A free-standing crane for a horse clinic has two cross members, each lying on two posts and carrying two runways. Design the cross member. Positions are from its middle.

- Posts, 150 mm square, at ±2,485 mm. A pad 170 mm long lies between post and member and is welded to the member; its M16 bolts to the post stand 95 mm either side of the centre line.
- Runways hang at ±2,150 mm from M16 rods, also 95 mm either side. They pass beside the member.
- Bolt heads leave 160 mm of width. Height is free up to 400 mm.
- Worst load: 9 kN at one runway with 3.5 kN at the other. Sag there at most 2 mm.
- Indoors, washed room, 3 m above the floor. Fitters handle the ends.
- 20 a year.

The loads hang only 335 mm from the posts, so bending is mild and a plain tube will do. I take S235 square tube, 150 x 150 x 6 mm, sawn to 5,130 mm. It matches the post's width and stays inside the 160 mm between the bolt heads.

The post next to the 9 kN load carries about 8.6 kN, which gives 8.6 x 0.335 = 2.9 kN m. With a section modulus of 153 cm³ that is 19 MPa. The sag under the runway is about 0.7 mm.

The ends stand 80 mm past the post centres, 5 mm beyond the post's face. All bolts and rods pass outside, so the tube needs no holes. Its ends stay open. Their edges are broken by 0.4 mm inside and out, for the hands that lift it and for the paint.

CAD program (build123d, mm):

```python
"""Header, the cross member. It runs along z from one end, so its middle is at z = 2565."""

from build123d import *

EDGE_BREAK = 0.4  # on cut edges that a hand meets
SPAN = 4300
POST = 150
POST_WALL = 6
POST_OUT = 335
HEADER_L = SPAN + 2 * POST_OUT + POST + 10


def box_tube(w, h, wall, r, length):
    with BuildSketch() as section:
        RectangleRounded(w, h, r)
        RectangleRounded(w - 2 * wall, h - 2 * wall, r - wall, mode=Mode.SUBTRACT)
    extrude(section.sketch, length)


with BuildPart() as header:
    box_tube(POST, POST, POST_WALL, 2 * POST_WALL, HEADER_L)
    chamfer(header.faces().filter_by(Plane.XY).edges(), EDGE_BREAK)

result = header.part
```
